A dry cabinet 600 mm wide needs a roof that seals its chamber and finishes flush with its sides, rear and front header. Measured from the tops of the side walls, which are 22 mm wide, the roof's upper face lies 20 mm higher; it runs 665 mm from the door gasket's sealing plane to the cabinet's rear face, and meets a lintel in front and the back wall behind. A cross rib 528 mm long and 15 mm high goes in from below at mid-depth and carries cables, the chamber pushes up with at most 2 mbar at 15 to 35 °C, and the yearly need is 500.

The gas pushes the roof up with only about 80 N (200 Pa × 0.6 × 0.665 m), so tight edges matter more than strength. A shallow tray in 1.2 mm DC01 is enough, laser cut, folded, and powder coated after welding.

It measures 600 × 665 mm, with walls 20 mm deep on all four sides. The two side walls turn in by 10 mm. These lips lie flat on the 22 mm tops of the cabinet's sides and give a lap that can be welded and sealed. The front and rear walls end in plain edges, which butt on the lintel and the back.

Between the lips 580 mm stays open, so the 528 mm rib can be lifted straight in. The walls leave 18.8 mm under the sheet, and the 15 mm rib stays within that. There are no holes for cables, as these leave elsewhere. But the folds leave the four corners open, each with a 3 × 3 mm relief in the sheet and a 0.2 mm joint below it, and the gas would leak out there. So the joints are TIG welded and ground flush, and after coating the reliefs are filled with polyurethane sealant. The gas pushes on each filling with only about 0.002 N (200 Pa × 9 mm²), which the sealant holds easily.

The part in FreeCAD (millimetres):

```python
"""Top, drawn upside down: the middle of its upper face is the origin, and its walls rise to z = 20, where they meet the cabinet's walls."""

import math

import FreeCAD as App
import Part
from FreeCAD import Vector

WIDTH = 600
DEPTH = 690
SKIN = 1.2
CAP_H = 20
TRIM = 25


def folded(t, *points, bend=1):
    """Section of sheet that lies to the left of a line; bend is the inside radius in thicknesses.

    The section stands in the YZ plane, and its bends are right angles to the left.
    """
    line = [Vector(0, y, z) for y, z in points]
    lefts = [Vector(1, 0, 0).cross(b - a).normalize() for a, b in zip(line, line[1:])]
    other = [p + (m + n) * (t / (1 + m.dot(n))) for p, m, n in zip(line, lefts[:1] + lefts, lefts + lefts[-1:])]
    bends = len(line) - 2
    corners = line + other[::-1]
    radii = [0] + [bend * t + t] * bends + [0, 0] + [bend * t] * bends + [0]

    edges = []
    starts = []
    ends = []
    for i, (corner, radius) in enumerate(zip(corners, radii)):
        u = (corners[i - 1] - corner).normalize()
        v = (corners[(i + 1) % len(corners)] - corner).normalize()
        starts.append(corner + u * radius)
        ends.append(corner + v * radius)
        if i > 0:
            edges.append(Part.LineSegment(ends[i - 1], starts[i]).toShape())
        if radius > 0:
            middle = corner + (u + v) * (radius * (1 - math.sqrt(0.5)))
            edges.append(Part.Arc(starts[i], middle, ends[i]).toShape())
    edges.append(Part.LineSegment(ends[-1], starts[0]).toShape())
    return Part.Face(Part.Wire(edges))


def bar(section, length):
    return section.translated(Vector(-length / 2, 0, 0)).extrude(Vector(length, 0, 0))


def channel(w, depth, t, lip=0, bend=1):
    """U section; its lips turn in."""
    half = [(w / 2, 0), (w / 2, depth)]
    half += [(w / 2 - lip, depth)] if lip else []
    return folded(t, *[(-x, y) for x, y in reversed(half)], *half, bend=bend)


w = WIDTH
h = DEPTH - TRIM
depth = CAP_H
t = SKIN
side_lip = 10
end_lip = 0
bend = 1

# The corner joints are TIG welded and the reliefs filled with sealant; neither is drawn
relief = (2 * bend + 3) * t


def walls(span, length, lip):
    pair = bar(channel(span, depth, t, lip, bend), length - 2 * t - 0.4)
    for x in (-length / 2, length / 2):
        corner = Vector(x - relief / 2, -span / 2, -relief / 2)
        pair = pair.cut(Part.makeBox(relief, span, relief, corner))
    return pair


ends = walls(h, w, end_lip)
sides = walls(w, h, side_lip).rotated(Vector(0, 0, 0), Vector(0, 0, 1), 90)

result = ends.fuse(sides).removeSplitter()
Part.show(result)
```
